The body of a small climbing wheel is split across its axle. This is the rear half, which closes the gear case. Depths run rearward from the seam; angles run anticlockwise, seen from the front.

- Joins a rim, 100 mm outside and 96 inside, with M3 threads in three 9 mm wide bosses at radius 45, at 90, 210 and 330°. It rolls flush with it.
- Holds a 16 × 5 mm bearing, front face at 16.1, closed by a cap whose three screws run into the spigots below.
- Locates three 3 mm pins (radius 21.6; 90, 210, 330°) and three 5.9 mm spigots (radius 16.5; 30, 150, 270°). The spigots' shoulders rest at depth 14.9, and the pins end at 17.5.
- Stops a ring gear of radius 37, depth 4.4 to 14.4. Its three 16° lugs reach radius 41 and travel 90° clockwise from 112, 232 and 352°. Torque 4.2 N m.
- Holds M5 × 12 ball plungers at 7, 127 and 247°, depth 9.4, noses at radius 37.2.
- Fixed parts begin at depth 24.
- Five a year.

Five a year rules out a mould, and the shape is a shell with ribs, so I print it in resin. The bearing's seat is then bored, and the seats of pins and spigots are reamed in one jig, because they set the gears' positions.

The lugs use 16° and the travel 90° of each 120°, which leaves 14° for a stop rib. Three ribs share 4.2 N m at about radius 39, so 36 N each. The plungers sit at the ribs' middles, so each rib also takes a bonded brass insert.

Round the bearing the rear wall is 3 mm thick, too thin for its 5 mm. A hub stands 3.2 mm behind it, and a 1.2 mm lip holds the bearing in front.

At the seam a tongue, 1.5 mm thick and 3 mm long, centres the carrier in the rim with 0.1 mm of room. It is cut away at the rim's three bosses, and the gaps' sides pass the torque, so the screws only clamp.

CAD program (FreeCAD, mm):

```python
"""Carrier. Rear half of the body: it closes the gear case, and carries planets, bearing, stops and detents. Origin on the axis, at the seam."""

import math
import FreeCAD as App
import Part
from FreeCAD import Vector

RIM_R = 50
SHELL_T = 2
SEAM_Y = 32  # where rim and carrier meet; all names in _Y count from the rim's front, 32 ahead of the origin
PLAY = 0.2  # a side, on printed slides
GAP = 0.3  # between printed layers that pass each other
LEAD_IN = 0.4
LEGS = (90, 210, 330)
BETWEEN = tuple(a - 60 for a in LEGS)
LEG_Y = 14.5  # middle plane of the legs
SPOKE_T = 6
TRAVEL = 90
LINK_T = 2.8  # of each eye
LINK_PASS = 0.7  # between two eyes that pass each other
RUN = 0.1  # play of a reamed hole on a dowel
SPIRAL_T = 5
ARBOR = (10, 4)  # radius and height of the hub round the bush
POST_ANGLE = 112
MODULE = 0.8
RING_TEETH = 81
SUN_TEETH = 27
PLANET_TEETH = (RING_TEETH - SUN_TEETH) // 2
PLANET_FACE = 8
RING_FACE = 10
RING_R = 37
LUG_ARC = 16
RIB_R = 37.5  # inside of the carrier's stop ribs
PLANET_PIN_D = 3
PIN_COLLAR = (6, 1.8)  # keeps the pin between plate and planet
PLANET_FLOAT = 0.4
THRUST_WASHER = (3.2, 7, 0.5)
ORBIT_R = MODULE * (SUN_TEETH + PLANET_TEETH) / 2
PLUNGER = (5, 12)  # ball plunger M5 x 12, 6 to 12 N
PLUNGER_INSERT = (6.5, 8)
PLUNGER_INSERT_R = 49.5  # its outer end, under the tread
PLATE_T = 2.5
SPIGOT = (6, 2.5)  # on each pillar: its reamed seat in the carrier, and its length
WALL_T = 3
REAR_SHOULDER = 5
REAR_PANEL = (22.5, 40, 18)  # from and to radius, width of the arms between
PANEL_T = 1.5  # the panels close the gear case
TONGUE = (1.5, 3)  # thickness and length
FIT = 0.1  # a side, on printed pilots
CASE_SCREW_R = 45
CASE_BOSS = (41.5, 9)  # inner radius and width
CASE_SCREW_SINK = 4
BEARING = (8, 16, 5)  # 688
BEARING_LIP = (14, 1.2)
CARRIER_HUB_R = 11.5
CAP_SCREW_R = 16.5
CLEAR_D = 3.4
COUNTERBORE_D = 6.2
COLUMN = (16, 22, 4)  # width, its top below the axis, corner radius

AXIS = Vector(0, 1, 0)


def polar(radius, angle, y):
    return Vector(radius * math.cos(math.radians(angle)), y, radius * math.sin(math.radians(angle)))


SPOKE_BACK = LEG_Y + SPOKE_T / 2
LINK_Y = SPOKE_BACK + GAP
LINK_FULL = 2 * LINK_T + LINK_PASS
STEP_Y = LINK_Y + LINK_FULL
SPIRAL_Y = STEP_Y + GAP
ARBOR_END = SPIRAL_Y + SPIRAL_T + ARBOR[1]
PLATE_Y = ARBOR_END + GAP
RING_Y = PLATE_Y + PLATE_T + PLAY
PLANET_Y = PLATE_Y + PLATE_T + PIN_COLLAR[1] + PLANET_FLOAT / 2
WALL_Y = PLANET_Y + PLANET_FACE + PLANET_FLOAT / 2 + THRUST_WASHER[2]
WIDTH = WALL_Y + WALL_T
BEARING_Y = WALL_Y + BEARING_LIP[1]
CAP_Y = BEARING_Y + BEARING[2]
POSTS = tuple(POST_ANGLE + a - LEGS[0] for a in LEGS)
RIB_ARC = 120 - TRAVEL - LUG_ARC
STOP_RIBS = tuple(a + (LUG_ARC + RIB_ARC) / 2 for a in POSTS)
DETENT_Y = RING_Y + RING_FACE / 2
CASE_SCREW_Y = WIDTH - CASE_SCREW_SINK


def around(shape, angles):
    """Copies of a shape that lies along X, turned about the axis to each of the angles."""
    return [shape.rotated(Vector(0, 0, 0), AXIS, -angle) for angle in angles]


def rod(radius, start, end, x=0):
    """A cylinder parallel to the axis, from depth start to depth end."""
    return Part.makeCylinder(radius, end - start, Vector(x, start, 0), AXIS)


def upright(shape, y):
    """The edges whose middle is at depth y."""
    return [e for e in shape.Edges if abs(e.CenterOfMass.y - y) < 0.01]


def sector(inner, outer, inner_arc, outer_arc, angle, start, end):
    """A ring sector about the angle; its arcs are in degrees."""
    a, b = angle - outer_arc / 2, angle + outer_arc / 2
    c, d = angle - inner_arc / 2, angle + inner_arc / 2
    wire = Part.Wire([
        Part.Arc(polar(outer, a, start), polar(outer, angle, start), polar(outer, b, start)).toShape(),
        Part.LineSegment(polar(outer, b, start), polar(inner, d, start)).toShape(),
        Part.Arc(polar(inner, d, start), polar(inner, angle, start), polar(inner, c, start)).toShape(),
        Part.LineSegment(polar(inner, c, start), polar(outer, a, start)).toShape(),
    ])
    return Part.Face(wire).extrude(Vector(0, end - start, 0))


def bar(inner, width, corner, start, end):
    """A bar along X, from the inner radius to beyond the rim, with its inner corners rounded."""
    box = Part.makeBox(RIM_R, end - start, width, Vector(inner, start, -width / 2))
    corners = [e for e in upright(box, (start + end) / 2) if abs(e.CenterOfMass.x - inner) < 0.01]
    return box.makeFillet(corner, corners)


def case_bosses(start, end):
    """The three bosses of the screws that join rim and carrier."""
    bosses = around(bar(CASE_BOSS[0], CASE_BOSS[1], 3, start, end), LEGS)
    limit = rod(RIM_R - SHELL_T / 2, start, end)
    return [boss.common(limit) for boss in bosses]


def rims(part, radius, y):
    """The circular edges of that radius at depth y."""
    return [e for e in part.Edges if isinstance(e.Curve, Part.Circle)
            and abs(e.Curve.Radius - radius) < 0.005 and abs(e.Curve.Center.y - y) < 0.005]


back, wall, inner = WIDTH - SEAM_Y, WALL_Y - SEAM_Y, RIM_R - SHELL_T
top = CAP_Y - SEAM_Y
tongue_r, seat = inner - FIT - TONGUE[0], (PLUNGER_INSERT[0] + RUN) / 2

hollow = REAR_SHOULDER - WALL_T
diagonal = math.sqrt(0.5)
shell = Part.makePolygon([Vector(x, y, 0) for x, y in (
    (inner, wall - hollow), (inner, 4), (tongue_r, 2), (tongue_r, -TONGUE[1]), (inner - FIT - LEAD_IN, -TONGUE[1]),
    (inner - FIT, LEAD_IN - TONGUE[1]), (inner - FIT, 0), (RIM_R, 0), (RIM_R, back - REAR_SHOULDER))])
shoulder = Part.Arc(
    Vector(RIM_R, back - REAR_SHOULDER, 0),
    Vector(RIM_R - REAR_SHOULDER * (1 - diagonal), back - REAR_SHOULDER * (1 - diagonal), 0),
    Vector(RIM_R - REAR_SHOULDER, back, 0)).toShape()
disc = Part.makePolygon([Vector(x, y, 0) for x, y in (
    (RIM_R - REAR_SHOULDER, back), (0, back), (0, wall), (inner - hollow, wall))])
throat = Part.Arc(
    Vector(inner - hollow, wall, 0),
    Vector(inner - hollow * (1 - diagonal), wall - hollow * (1 - diagonal), 0),
    Vector(inner, wall - hollow, 0)).toShape()
section = Part.Face(Part.Wire(shell.Edges + [shoulder] + disc.Edges + [throat]))
carrier = section.revolve(Vector(0, 0, 0), AXIS, 360)
carrier = carrier.rotated(Vector(0, 0, 0), AXIS, 180)  # keeps the seam edges clear of the ribs

# the tongue's gaps straddle the rim's bosses and take the torque
gap_width = CASE_BOSS[1] + 2 * FIT
gap = Part.makeBox(CASE_BOSS[1], TONGUE[1], gap_width, Vector(CASE_BOSS[0], -TONGUE[1], -gap_width / 2))
carrier = carrier.cut(around(gap, LEGS))
carrier = carrier.fuse(case_bosses(0, wall + 0.5)).removeSplitter()  # they run into the wall

floor = back - PANEL_T
inner_arc, outer_arc = (120 - 2 * math.degrees(math.asin(REAR_PANEL[2] / 2 / r)) for r in REAR_PANEL[:2])
column = around(bar(COLUMN[1], COLUMN[0], COLUMN[2], wall, floor), [270])[0]
for angle in BETWEEN:
    panel = sector(REAR_PANEL[0], REAR_PANEL[1], inner_arc, outer_arc, angle, wall, floor)
    panel = panel.makeFillet(4, upright(panel, (wall + floor) / 2))
    carrier = carrier.cut(panel.cut(column))

# ribs that stop the ring gear's lugs at both ends of their travel, each with the seat of a plunger's bonded insert
ribs = [sector(RIB_R, inner + 0.5, RIB_ARC, RIB_ARC, angle, RING_Y - SEAM_Y, floor) for angle in STOP_RIBS]
carrier = carrier.fuse(ribs).removeSplitter()
detent = DETENT_Y - SEAM_Y
seat_end = PLUNGER_INSERT_R - PLUNGER_INSERT[1]
sink = RIM_R - LEAD_IN
outward = Vector(1, 0, 0)
plunger = Part.makeCylinder(seat, sink - seat_end, Vector(seat_end, detent, 0), outward).fuse([
    Part.makeCone(seat, seat + LEAD_IN + 0.5, LEAD_IN + 0.5, Vector(sink, detent, 0), outward),
    Part.makeCylinder(PLUNGER[0] / 2 + PLAY, seat_end + 1 - RING_R, Vector(RING_R, detent, 0), outward),
])
for hole in around(plunger, STOP_RIBS):
    carrier = carrier.cut(hole)

# hub with the seat of a 688 bearing
carrier = carrier.fuse(rod(CARRIER_HUB_R, back, top)).removeSplitter()
carrier = carrier.cut(rod(BEARING_LIP[0] / 2, wall, top))
carrier = carrier.cut(rod(BEARING[1] / 2, BEARING_Y - SEAM_Y, top))

holes = around(rod(SPIGOT[0] / 2, wall, top, CAP_SCREW_R), BETWEEN)
holes += around(rod(PLANET_PIN_D / 2, wall, top, ORBIT_R), LEGS)
carrier = carrier.cut(holes)
carrier = carrier.cut(around(rod(CLEAR_D / 2, 0, back, CASE_SCREW_R), LEGS))
carrier = carrier.cut(around(rod(COUNTERBORE_D / 2, CASE_SCREW_Y - SEAM_Y, top, CASE_SCREW_R), LEGS))
carrier = carrier.removeSplitter()

edges = [e for r in (BEARING[1] / 2, CARRIER_HUB_R) for e in rims(carrier, r, top)] + rims(carrier, PLANET_PIN_D / 2, wall)
carrier = carrier.makeChamfer(LEAD_IN, edges)

result = carrier
Part.show(result)
```
